The vertical axis of a glue robot ends in two ribs that come out through slots in its housing. I need the plate that joins their front ends and offers a flat seat to the heated glue head. Make 300 a year.

Heights are from the ribs' lower edge, widths from the middle. The ribs are 10 mm wide and 60 mm high, centred at ±30 mm, with M5 threads 12 mm deep at 12 and 48 mm. The housing's sheet is 1.5 mm behind their front ends and goes on above them.

The head's back plate is flat, 106 mm wide, and reaches up to 172 mm. It has counterbored 4.5 mm holes at ±48 mm, at heights of 59, 94, 129 and 164 mm, and 5.02 mm dowel holes on the centre line at 39 and 144 mm, with a second pair at 4 and 109 mm. It may also be fitted 35 mm higher on the same seat, where the second pair goes onto the dowels.

The head weighs up to 50 N, with its centre 55 mm ahead of the seat. The place stays below about 60 °C.

The head's plate must lie flat, so nothing may stand out of the seat except dowels. That sets the thickness: an M5 head sunk by 5.2 mm in 8 mm leaves 2.8 mm under it. The same 8 mm gives the M4 threads two diameters.

I mill it from aluminium, 106 mm wide to match the head and 172 mm high, from the ribs' lower edge to the head's top. Above the ribs it stands free. The load's moment is 50 x 0.055 = 2.8 N m, and across a row of two M4 threads, on 98 x 8² / 6 = 1,045 mm³, that is under 3 MPa.

Its back is flat, so it keeps the full 1.5 mm from the housing.

Four counterbored holes take the screws into the ribs. Eight M4 threads in four rows take the head, and three rows are used at either height. Two 4.98 mm holes grip 5 mm dowels, 105 mm apart, so the head returns to its place after it has been off for cleaning.

The part in build123d (millimetres):

```python
"""Slide plate: z = 0 is 17 mm below the ribs' lower edge, and y = 0 is 81.5 mm behind their front ends."""

import itertools
import math
from build123d import *

FRONT = (0, -1, 0)
BACK = (0, 1, 0)


def pair(half, middle=0):
    return (middle - half, middle + half)


def row(middle, pitch, count):
    return [middle + (k - (count - 1) / 2) * pitch for k in range(count)]


def spots(way, x, y, z):
    """A place at each x, y and z given, on a face that looks the way named."""
    values = [v if isinstance(v, (tuple, list)) else [v] for v in (x, y, z)]
    return [Location(Plane(point, z_dir=way)) for point in itertools.product(*values)]


def lifted(places, height):
    return [at * Pos(0, 0, height) for at in places]


def spread(frames, places):
    return [frame * at for frame in frames for at in places]


CLEAR = {3: 3.4, 4: 4.5, 5: 5.5, 6: 6.6, 8: 9, 10: 11}  # ISO 273, medium
COUNTERBORE = {3: 6, 4: 7.5, 5: 9.5, 6: 11}
PRESS = 0.02
PIN_SPARE = 1.5
SHEET = 1.5
POSE_X = -69
RAIL = {15: dict(high=10, sink=4.5, top=16, gap=4, wide=32, long=42.1, steel=26.7, holes=(20, 25), deep=4),
        12: dict(high=8, sink=4.5, top=13, gap=3, wide=27, long=34.7, steel=21.7, holes=(15, 20), deep=3.5)}  # miniature rails MGN15C and MGN12C
PLATE_T = 10
SADDLE_Z = RAIL[15]["top"]
RISER_H = 18
RISER_Z = SADDLE_Z + PLATE_T
DOWEL_D = 5
HEAD_PIN = (DOWEL_D, 16, 8)
COVER_Z = 36
COLUMN_Y = (381.5, 491.5)
COLUMN_FRONT = COLUMN_Y[0] - SHEET
X_SEAT_Y = COLUMN_FRONT - SHEET + COVER_Z
Z_FOOT, Z_FACE_Y = 385, X_SEAT_Y - RISER_Z - RISER_H - PLATE_T
HOUSING_Y = -80
Z_RAIL_X = 30
CARRIAGE_H = 80
CARRIAGE_Z = 57
CARRIAGE_Y = -RAIL[12]["top"] - PLATE_T
CARRIAGE_FOOT, CARRIAGE_TOP = pair(CARRIAGE_H / 2, CARRIAGE_Z)
RIB_H, SLIDE_Y, TOOL_T = 60, HOUSING_Y - SHEET, 8  # ribs and slide plate
HEAD_Z, PLATE_Y, BACK_W, BACK_H = 376, 47, 106, 198
HEAD_Y = Z_FACE_Y + SLIDE_Y - 2 * TOOL_T - PLATE_Y
HEAD_SCREW_X, HEAD_SCREW_PITCH = 48, 35
HEAD_SCREW_Z = row(137.5, HEAD_SCREW_PITCH, 4)
Z_UNIT = Pos(POSE_X, Z_FACE_Y, Z_FOOT)
RIBS = [Pos(x, 0, 0) for x in pair(Z_RAIL_X)]
HEAD = Pos(POSE_X, HEAD_Y, HEAD_Z)
RIB_BACK_HOLES, RIB_FRONT_HOLES = [spots(way, 0, y, pair(18, CARRIAGE_FOOT + RIB_H / 2)) for way, y in ((BACK, CARRIAGE_Y), (FRONT, SLIDE_Y))]
HEAD_HOLES = spots(FRONT, pair(HEAD_SCREW_X), PLATE_Y + TOOL_T, HEAD_SCREW_Z[::-1])
HEAD_PINS = spots(FRONT, 0, PLATE_Y + TOOL_T, (65, 170))


def seen_from(frame, places):
    return spread([frame.inverse()], places)


def slab(x, y, z, mode=Mode.ADD):
    """A block between two values of each coordinate."""
    with Locations(Pos(*[sum(span) / 2 for span in (x, y, z)])):
        Box(*[abs(b - a) for a, b in (x, y, z)], mode=mode)


def turned(profile, mode=Mode.ADD, places=(Pos(),)):
    """A body of revolution about z, from its outline as (diameter, z)."""
    with BuildPart() as body:
        with BuildSketch(Plane.XZ):
            Polygon(*[(d / 2, z) for d, z in profile], align=None)
        revolve()
    with Locations(*places):
        add(body.part, mode=mode)


def bored(places, d, depth, lead_in=0):
    """Holes with a flat floor, or right through, into the face."""
    mouth = [(d + 2 * lead_in, 0), (d, -lead_in)] if lead_in else [(d, 0)]
    turned([(0, 0), *mouth, (d, -depth), (0, -depth)], Mode.SUBTRACT, places)


def drilled(places, d, depth):
    """Blind holes that end in the drill's point."""
    turned([(0, 0), (d, 0), (d, -depth), (0, -depth - d / 2 / math.tan(math.radians(59)))], Mode.SUBTRACT, places)


def cleared(places, thread, thickness, sink=0):
    """Clearance holes through the piece that lies on these threads, counterbored by sink."""
    bored(lifted(places, thickness), CLEAR[thread], thickness)
    if sink:
        bored(lifted(places, thickness), COUNTERBORE[thread], sink)


def pressed(places, pin, through=0):
    """Reamed holes that grip these dowels: blind, or through the thickness given."""
    d, length, out = pin
    bored(places, d - PRESS, through) if through else drilled(places, d - PRESS, length - out + PIN_SPARE)


with BuildPart() as plate:
    slab(pair(BACK_W / 2), (SLIDE_Y - TOOL_T, SLIDE_Y), (CARRIAGE_FOOT, HEAD_Z + BACK_H - Z_FOOT))
    cleared(spread(RIBS, RIB_FRONT_HOLES), 5, TOOL_T, 5.2)
    bored(seen_from(Z_UNIT, spread([HEAD], HEAD_HOLES)), 4, TOOL_T)
    pressed(seen_from(Z_UNIT, spread([HEAD], HEAD_PINS)), HEAD_PIN, TOOL_T)

result = plate.part
```
